Keep a ball bearing in its seat. The bearing, 15 × 32 × 9 mm, lies flush in the top of a 12 mm aluminium floor, and an upright spindle runs through it. When the robot presses the spindle's gauge onto a thread, the spindle pushes the bearing up out of its seat: 13 N in normal use, but allow 100 N for a badly taught position.

Only the outer ring may be touched. The inner ring and a circlip of 18.8 mm on top of it turn at up to 600 rpm. The floor has two M4 threads, 23 mm to the left and right of the axis. Four hexagonal posts of 7 mm stand at ±17 mm front to back and ±32 mm left to right. A disc of 46 mm turns 13 mm above the floor. Quantity 400 a year.

This is a flat keeper with three holes, cut by laser from 3 mm S235 and zinc-plated. Nothing on it needs machining.

The middle hole is 27 mm. It laps the 32 mm outer ring by 2.5 mm all round and stays 4 mm clear of the turning circlip.

Two screws are enough for 100 N, so the outline is a round body, 38 mm across, with a small lobe at each M4 hole. It is 57 mm long. The lobes end 28.5 mm from the axis and keep well clear of the four posts, where a square plate over the same screws, 57 mm wide, would touch them.

Height was checked too: 3 mm of plate, a 0.8 mm washer and a 4 mm cap head make 7.8 mm, which leaves 5 mm under the turning disc.

CAD program (build123d, mm):

```python
"""Bearing cap. The spindle's axis is at x = 294, y = 0; x runs to the front, y across, and z = 0 is the face that lies on the floor."""

import math
from collections import namedtuple
from build123d import *

ELBOW_OFFSET = 65
LEAD_IN = 0.5
PITCH = {3: 0.5, 4: 0.7, 5: 0.8, 6: 1, 8: 1.25, 10: 1.5, 12: 1.75, 16: 1.5}  # M16 is the fine thread of a cable gland
CLEAR = {3: 3.4, 4: 4.5, 5: 5.5, 6: 6.6, 8: 9, 10: 11, 12: 13.5}
AHEAD = (1, 0, 0)
BACK = (-1, 0, 0)
UP = (0, 0, 1)
Cut = namedtuple("Cut", "kind d depth way points above cored", defaults=(0, 0))
Facing = namedtuple("Facing", "plane outline above")
Spigot = namedtuple("Spigot", "d depth way at clear")
Slot = namedtuple("Slot", "width depth way ends")


def circle_of(pcd, count, first=None):
    first = 180 / count if first is None else first
    return [(pcd / 2 * math.cos(t), pcd / 2 * math.sin(t)) for t in (math.radians(first + 360 * k / count) for k in range(count))]


def corners(u, v, about=(0, 0)):
    return [(about[0] + a * u, about[1] + b * v) for a, b in ((1, -1), (1, 1), (-1, 1), (-1, -1))]


def oblong(u0, u1, v0, v1, r):
    return [(u, v, r) for u, v in corners((u1 - u0) / 2 - r, (v1 - v0) / 2 - r, ((u0 + u1) / 2, (v0 + v1) / 2))]


def at_z(z, spots=((0, 0),)):
    return [(u, v, z) for u, v in spots]


Plug = namedtuple("Plug", "name wide long")  # no plug fits another kind's socket
PLUG_LARGE = Plug("Large plug", 22, 12)
PLUG_MEDIUM = Plug("Medium plug", 16, 10)
PLUG_SMALL = Plug("Small plug", 12, 8)
Motor = namedtuple("Motor", "name frame length flange pilot pcd screw shaft reach torque peak grams lead plug")
SERVO_1500 = Motor("1500 W", 90, 158, 10, 80, 100, 6, 19, 40, 4.8, 14.3, 4700, 10, PLUG_LARGE)
SERVO_750 = Motor("750 W", 80, 128, 10, 70, 90, 6, 19, 40, 2.4, 7.2, 2900, 7, PLUG_MEDIUM)
SERVO_200 = Motor("200 W", 60, 102, 8, 50, 70, 5, 14, 25, 0.64, 1.9, 1200, 6, PLUG_SMALL)
Plate = namedtuple("Plate", "motor thick outline slots screw slant", defaults=(0,))  # the belt runs toward the joint, `slant` degrees above x
SLOT_TRAVEL = 4
J2_BELT_SLANT = 60
PLATES = {
    "J1": Plate(SERVO_1500, 8, oblong(-46, 46, -68, 68, 8), corners(30, 57), 6),
    "J2": Plate(SERVO_1500, 6, oblong(-65, 65, -46, 46, 14), corners(55, 22), 6, J2_BELT_SLANT),
    "J3": Plate(SERVO_750, 6, [(53, -32, 9), (53, 32, 9), (-32, 32, 9), (-50, 0, 10), (-32, -32, 9)], [(52, -30), (52, 30), (-50, 0)], 6),
    "J5": Plate(SERVO_200, 6, oblong(-49, 49, -33, 33, 6), corners(40, 22), 4),
}
WAIST_STOP_THICK = 10
SLIDE_OUTER = 165
WAIST_STOP_SCREWS = [(185, v) for v in (-42, -18, 6, 30, 54)]
WAIST_STOP_PLATE = [(SLIDE_OUTER + 3.5, -55, 3), (*WAIST_STOP_SCREWS[0], 13), (*WAIST_STOP_SCREWS[-1], 13), (SLIDE_OUTER + 3.5, 67, 3)]  # holds the slide's lip down
BOTTOM_PLATE, BOTTOM_SCREWS = oblong(-71, 71, -74, 336, 10), [(x, y) for x in (-64, 64) for y in (-60, 67, 195, 322)]
PANEL, PANEL_THICK, PANEL_SCREWS = oblong(-102, 102, -70, 70, 8), 4, [(u, v) for u in (-94, 0, 94) for v in (-63, 63)]
SHEET = 2
Clip = namedtuple("Clip", "name bore beside high")  # where the bundle's middle lies from the screw's seat
CLIP_SMALL = Clip("Small harness clip", 16, 16, 11)
Angle = namedtuple("Angle", "foot leg screws nut")  # a bent bracket for a clip: its two lengths, and the holes in each, from its outer corner
ANGLES = {"Elbow clip bracket": Angle(16, 57, [(11, -9), (11, 9)], (50, 8)), "Forearm clip bracket": Angle(28, 29, [(23, -9), (23, 9)], (22, -8))}
ELBOW_LID, ELBOW_LID_SCREWS = oblong(-36, 150, -42, 42, 12), [(x, y) for x in (-27, 57, 141) for y in (-35, 35)]
ELBOW_CEILING, JUNCTION_THICK = 125, 8
JUNCTION = Plane((144, 0, 87), UP, BACK)  # where the forearm's harness is plugged to the arm's
JUNCTION_SCREWS = [(JUNCTION.origin.X - JUNCTION_THICK / 2, y) for y in (-15, 15)]
ELBOW_ANGLE = Vector(JUNCTION.origin.X, CLIP_SMALL.high + 0.3, ELBOW_OFFSET + CLIP_SMALL.beside / 2)  # on the junction plate's back
SERVICE_PLATE, SERVICE_SCREWS = oblong(-44, 44, -38, 38, 8), corners(37, 31)
Socket = namedtuple("Socket", "long wide")  # half sizes of the part behind the flange
SOCKET_LARGE = Socket(31, 17)
SOCKET_SMALL = Socket(22, 11)
SOCKETS = {"Power socket": (SOCKET_LARGE, (-46, -33)), "Signal socket": (SOCKET_SMALL, (54, -41))}  # on the panel
AIR_INLETS, EARTH_AT = [(8.5, -44), (8.5, -24)], (-81, 4)  # on the panel
AIR_OUTLETS, HAND_SOCKET = [(-21, -15.5), (-21, 15.5)], (-21, 0)  # on the forearm's service plate
Board = namedtuple("Board", "long wide at holes cells", defaults=((),))
BATTERY_BOARD, SIGNAL_BOARD = Board(150, 56, (0, 23), corners(70.5, 23.5), corners(30, 13, (-6, 0))), Board(38, 48, (11, 0), corners(15, 20))
HEAD_BACK = 102
HEAD_PLATE = 10
HEAD_FRONT = 321
HEAD_HIGH = 302
HEAD_SHEET = 2
HEAD_DECK = 12
SPINDLE_AT = 294
LANTERN_D = 30
GAUGE_POSTS = corners(17, 32, (SPINDLE_AT, 0))
GAUGE_SCREWS = corners(16, 16)
GAUGE_PLATE_FRONT = 24
SENSOR_AT = SPINDLE_AT - 24
SENSOR_SCREWS = [(-3.5, -14), (-3.5, 14)]
KEEPERS, CAP_THICK = [(SPINDLE_AT, -23), (SPINDLE_AT, 23)], 3
DECK_SCREWS_Y, CASE_SCREWS_Y, DOOR_SCREWS_X = (-35, 35), (-44, 44), (140, 290)


def half_section(points):
    """The sketch of a turned shape, from (radius, z) corners."""
    return Face(Wire.make_polygon([(r, 0, z) for r, z in points]))


def turned(points, plane=Plane.XY, blends=()):
    """A body of revolution about the plane's normal; blends: (index of a corner, radius)."""
    sketch = half_section(points)
    for k, radius in blends:
        sketch = sketch.fillet_2d(radius, [sketch.vertices().sort_by_distance((points[k][0], 0, points[k][1]))[0]])
    return plane * Solid.revolve(sketch, 360, Axis.Z)


def outline(circles, inset=0.0):
    """The sketch inside a band laid anticlockwise round circles (u, v, radius)."""
    rounds = [(Vector(u, v), r - inset) for u, v, r in circles]
    normals = [math.atan2((b - a).Y, (b - a).X) - math.acos((ra - rb) / (b - a).length) for (a, ra), (b, rb) in zip(rounds, rounds[1:] + rounds[:1])]
    on = lambda k, turn: rounds[k % len(rounds)][0] + Vector(math.cos(turn), math.sin(turn)) * rounds[k % len(rounds)][1]
    edges = []
    for k, leaves in enumerate(normals):
        meets = normals[k - 1]
        edges.append(Edge.make_three_point_arc(on(k, meets), on(k, meets + (leaves - meets) % math.tau / 2), on(k, leaves)))
        edges.append(Edge.make_line(on(k, leaves), on(k + 1, leaves)))
    return Face(Wire(edges))


def cutter(cut):
    """What one cut takes away, from z = 0 down."""
    r, deep = cut.d / 2, cut.depth
    if cut.kind == "tap":
        core, drilled = r - PITCH[cut.d] / 2, deep + 3 * PITCH[cut.d]
        return turned([(0, cut.above), (r, cut.above), (r, -deep), (core, -deep), (core, -drilled), (0, -drilled - core * 0.364)])
    if cut.kind == "ream":
        return turned([(0, cut.above), (r, cut.above), (r, -deep), (r - 0.1, -deep), (r - 0.1, -deep - 1), (0, -deep - 1 - (r - 0.1) * 0.364)])
    if cut.kind == "blind":
        return turned([(0, cut.above), (r, cut.above), (r, -deep), (0, -deep - r * 0.6)])
    if cut.kind == "fit":
        return turned([(0, 0), (r + LEAD_IN, 0), (r, -LEAD_IN), (r, -deep), (0, -deep)])
    return turned([(0, cut.above), (r, cut.above), (r, -deep), (0, -deep)])


def machine(cuts):
    """Takes faces, seats and holes out of the piece that is being built."""
    for cut in cuts:
        if isinstance(cut, Facing):
            extrude(cut.plane * outline(cut.outline), cut.above + 0.5, dir=cut.plane.z_dir, mode=Mode.SUBTRACT)
        elif isinstance(cut, Slot):
            a, b = map(Vector, cut.ends)
            sketch = Plane(a, b - a, cut.way) * outline([(0, 0, cut.width / 2), ((b - a).length, 0, cut.width / 2)])
            extrude(sketch, cut.depth, dir=-Vector(cut.way), mode=Mode.SUBTRACT)
        elif isinstance(cut, Spigot):
            r = cut.d / 2
            waste = [(r - LEAD_IN, 0), (r, -LEAD_IN), (r, -cut.depth), (cut.clear / 2, -cut.depth), (cut.clear / 2, 0)]
            add(turned(waste, Plane(cut.at, z_dir=cut.way)), mode=Mode.SUBTRACT)
        else:
            tool = cutter(cut)
            add([Plane(p, z_dir=cut.way) * tool for p in cut.points], mode=Mode.SUBTRACT)


Flat = namedtuple("Flat", "outline thick holes windows cuts", defaults=((), ()))


def sized(spots, d):
    return [(u, v, d) for u, v in spots]


def board_spots(board):
    return [(board.at[0] + u, board.at[1] + v) for u, v in board.holes]


def motor_plate(joint):
    plate = PLATES[joint]
    motor, (du, dv) = plate.motor, circle_of(SLOT_TRAVEL, 1, plate.slant)[0]
    slots = [[(u - du, v - dv, CLEAR[plate.screw] / 2), (u + du, v + dv, CLEAR[plate.screw] / 2)] for u, v in plate.slots]
    return Flat(plate.outline, plate.thick, [(0, 0, motor.pilot + 0.3)], slots, [Cut("thread", motor.screw, plate.thick, UP, at_z(plate.thick, circle_of(motor.pcd, 4)))])


def socket_screws(socket, at=(0, 0)):
    return [(at[0] + way * (socket.long + 7), at[1]) for way in (-1, 1)]


def socket_outline(socket, more_long, more_wide, r, at=(0, 0)):
    return [(u, v, r) for u, v in corners(socket.long + more_long - r, socket.wide + more_wide - r, at)]


SOCKET_SCREWS = [spot for socket in SOCKETS.values() for spot in socket_screws(*socket)]
JUNCTION_TOP = ELBOW_CEILING - JUNCTION.origin.Z
ANGLE_THREADS = [(ELBOW_ANGLE.Z - JUNCTION.origin.Z + z, ELBOW_ANGLE.Y + y) for y, z in ANGLES["Elbow clip bracket"].screws]
FLATS = {
    **{f"{joint} motor plate": motor_plate(joint) for joint in PLATES},
    "Bottom plate": Flat(BOTTOM_PLATE, SHEET, sized(BOTTOM_SCREWS, CLEAR[4])),
    "Connector panel": Flat(PANEL, PANEL_THICK, sized(PANEL_SCREWS, CLEAR[4]) + sized(AIR_INLETS, 12.3) + sized(board_spots(BATTERY_BOARD), 4.2),
                            [socket_outline(socket, 0.3, 0.3, 2, at) for socket, at in SOCKETS.values()], [Cut("thread", 4, PANEL_THICK, UP, at_z(PANEL_THICK, [*SOCKET_SCREWS, EARTH_AT]))]),
    "Elbow lid": Flat(ELBOW_LID, SHEET, sized(ELBOW_LID_SCREWS, CLEAR[4])),
    "Service plate": Flat(SERVICE_PLATE, SHEET, sized(SERVICE_SCREWS, CLEAR[4]) + sized(AIR_OUTLETS, 12.3) + sized([HAND_SOCKET], 8.3) + sized(board_spots(SIGNAL_BOARD), 4.2)),
    "Gauge motor plate": Flat(oblong(SENSOR_AT - 10, SPINDLE_AT + GAUGE_PLATE_FRONT, -39, 39, 5), 4, [(SPINDLE_AT, 0, LANTERN_D + 0.4), *sized(GAUGE_POSTS, CLEAR[4])], (),
                              [Cut("thread", 3, 4, UP, [(SPINDLE_AT + u, v, 4) for u, v in GAUGE_SCREWS]),
                               Cut("drill", CLEAR[3], 4, UP, [(SENSOR_AT + u, v, 4) for u, v in SENSOR_SCREWS])]),
    "Bearing cap": Flat([(*KEEPERS[0], 5.5), (SPINDLE_AT + 1, 0, 18), (*KEEPERS[1], 5.5), (SPINDLE_AT - 1, 0, 18)], CAP_THICK, [(SPINDLE_AT, 0, 27), *sized(KEEPERS, CLEAR[4])]),
    "Waist stop plate": Flat(WAIST_STOP_PLATE, WAIST_STOP_THICK, sized(WAIST_STOP_SCREWS, CLEAR[10])),
    "Junction plate": Flat(oblong(-36, JUNCTION_TOP, -22, 27.5, 2), JUNCTION_THICK, (), [socket_outline(SOCKET_SMALL, 0.3, 0.3, 2)], [
        Cut("thread", 4, JUNCTION_THICK, UP, at_z(JUNCTION_THICK, socket_screws(SOCKET_SMALL) + ANGLE_THREADS)),
        Cut("tap", 4, 11, AHEAD, [(JUNCTION_TOP, y, JUNCTION_THICK / 2) for _, y in JUNCTION_SCREWS])]),
}
CASE_START = HEAD_BACK + HEAD_PLATE
DECK_MIDDLE = (HEAD_HIGH - HEAD_DECK) / 2
HEAD_FRAME_SCREWS, CASE_SCREWS, DOOR_SCREWS = ([(u, z) for u in row for z in (-DECK_MIDDLE, DECK_MIDDLE)] for row in (DECK_SCREWS_Y, CASE_SCREWS_Y, DOOR_SCREWS_X))
FLATS["Head door"] = Flat(oblong(CASE_START + 0.3, HEAD_FRONT - HEAD_SHEET - 0.3, -HEAD_HIGH / 2, HEAD_HIGH / 2, 1), HEAD_SHEET, sized(DOOR_SCREWS, CLEAR[4]))
flat = FLATS["Bearing cap"]

with BuildPart() as plate:
    extrude(outline(flat.outline), flat.thick, dir=UP)
    for u, v, d in flat.holes:
        with Locations((u, v, flat.thick)):
            Hole(d / 2, flat.thick)
    for window in flat.windows:
        extrude(outline(window), flat.thick, dir=UP, mode=Mode.SUBTRACT)
    machine(flat.cuts)

result = plate.part
```
